A toy robot's head rocks from side to side on this link, which joins it to the torso and to the drive. Datum: the neck's axis, which runs fore and aft; depths are forward from the torso's seam.

- Pivot: a fixed 4 mm post, with 4.05 mm of room along it from the seam.
- Drive: a 2 mm pin, entering from the front and ending at depth 1.65. It swings 12.3° each way at 10.75 mm radius about a point 14.7 mm below the axis, and must tilt the head about 29° each way.
- Below the hub, a fixed bar fills the room up to depth 1.4; its edge lies 4.1 mm below the axis up to 1.7 mm to each side, then rises to 2.7 mm below it at 3.4 mm to each side.
- Fixed stops meet the link's lower end at 30° of tilt, 3.3 mm from its centre line.
- Head: a 1.8 mm peg 12.5 mm above the axis, through an opening 4.95 mm wide.
- A push of 3 N may act on the crown, 35 mm up.
- Yearly need: 300,000.

The drive pin passes only 3.95 mm below the axis at mid stroke, so a fork that points down gives the large tilt: the pin moves 2.3 mm sideways at 4.2 mm from the axis, and atan(2.3 / 4.2) is about 29°.

The link is one ABS moulding, 3.75 mm thick, with 0.15 mm free at each face. The fork's jaws start at depth 1.55, in front of the fixed bar. They reach 5.55 mm down, since the pin moves out to 4.8 mm at the ends of the swing. The slot is 2.12 mm wide and flares by 0.6 mm at the front, where the pin enters. Jaws 2.2 mm wide bring the outside to 6.5 mm, which meets the stops.

Above the hub a bar 4.8 mm wide runs into the head. The push bends it to 3 × 31 / (3.75 × 4.8² / 6) = 6.5 MPa. A 1.95 mm hole takes the head's peg.

The model, in FreeCAD:

```python
"""Neck."""

import math
import FreeCAD as App
import Part
from FreeCAD import Vector

PLAY = 0.12  # across the pivots and forks of the limbs
LEAD = 0.3  # lead-in of pegs and holes
FORK_LEAD = 0.6  # lead-in of forks and slots
GAP = 0.15  # between pieces that pass each other
SLIP = 0.15  # across pegs, sockets and seats that only locate
NECK = (0, 33)
YOKE_FRONT = 1.4
FOREARM_BACK = YOKE_FRONT + GAP
NECK_FRONT = 3.9
SCREW_POST = 4
HEAD_PEGS = (12.5, 28)
HEAD_PEG = 1.8
NECK_WIDTH, NECK_HUB_R = 4.8, 3.9
SHOULDER_ROCKER = (0, 18.3)
NECK_FINGER_R = 10.75
LINK_PIN = 2
NECK_JAW = 2.2

NECK_FORK = LINK_PIN + PLAY + 2 * NECK_JAW


def bore(d, mouth, end, at=(0, 0), lead=LEAD):
    """The steel for a hole with a lead-in at its mouth."""
    hole = Part.makeCylinder(d / 2, mouth - end, Vector(*at, end))
    return hole.fuse(Part.makeCone(d / 2, d / 2 + lead, lead, Vector(*at, mouth - lead)))


def jaws(length, width, corner, back, front):
    """A fork that points along -Y, with rounded corners."""
    block = Part.makeBox(width, length, front - back, Vector(-width / 2, -length, back))
    return block.makeFillet(corner, [e for e in block.Edges if e.BoundBox.ZLength > (front - back) / 2])


def slot(far, width, mouth, end, lead=FORK_LEAD):
    """The steel for a slot from the origin to far along -Y, with a lead-in at its mouth."""
    w = width / 2
    outline = [(-w, end), (w, end), (w, mouth - lead), (w + lead, mouth), (-w - lead, mouth), (-w, mouth - lead)]
    points = [Vector(x, 0, z) for x, z in outline]
    return Part.Face(Part.makePolygon(points + points[:1])).extrude(Vector(0, -far, 0))


reach = math.dist(SHOULDER_ROCKER, NECK) - NECK_FINGER_R

# Hub and bar in one outline
half = NECK_WIDTH / 2
root = math.sqrt(NECK_HUB_R**2 - half**2)
tip = HEAD_PEGS[0]
a, b = Vector(-half, root, GAP), Vector(half, root, GAP)
c, d = Vector(half, tip, GAP), Vector(-half, tip, GAP)
outline = Part.Wire([
    Part.Arc(a, Vector(0, -NECK_HUB_R, GAP), b).toShape(),
    Part.LineSegment(b, c).toShape(),
    Part.Arc(c, Vector(0, tip + half, GAP), d).toShape(),
    Part.LineSegment(d, a).toShape(),
])
part = Part.Face(outline).extrude(Vector(0, 0, NECK_FRONT - GAP))

part = part.fuse(jaws(reach + 1.6, NECK_FORK, 1.3, FOREARM_BACK, NECK_FRONT)).removeSplitter()
part = part.cut(slot(2 * reach, LINK_PIN + PLAY, NECK_FRONT, FOREARM_BACK))
part = part.cut(bore(SCREW_POST + PLAY, NECK_FRONT, 0))
part = part.cut(bore(HEAD_PEG + SLIP, NECK_FRONT, 0, (0, HEAD_PEGS[0])))

result = part.removeSplitter()
Part.show(result)
```
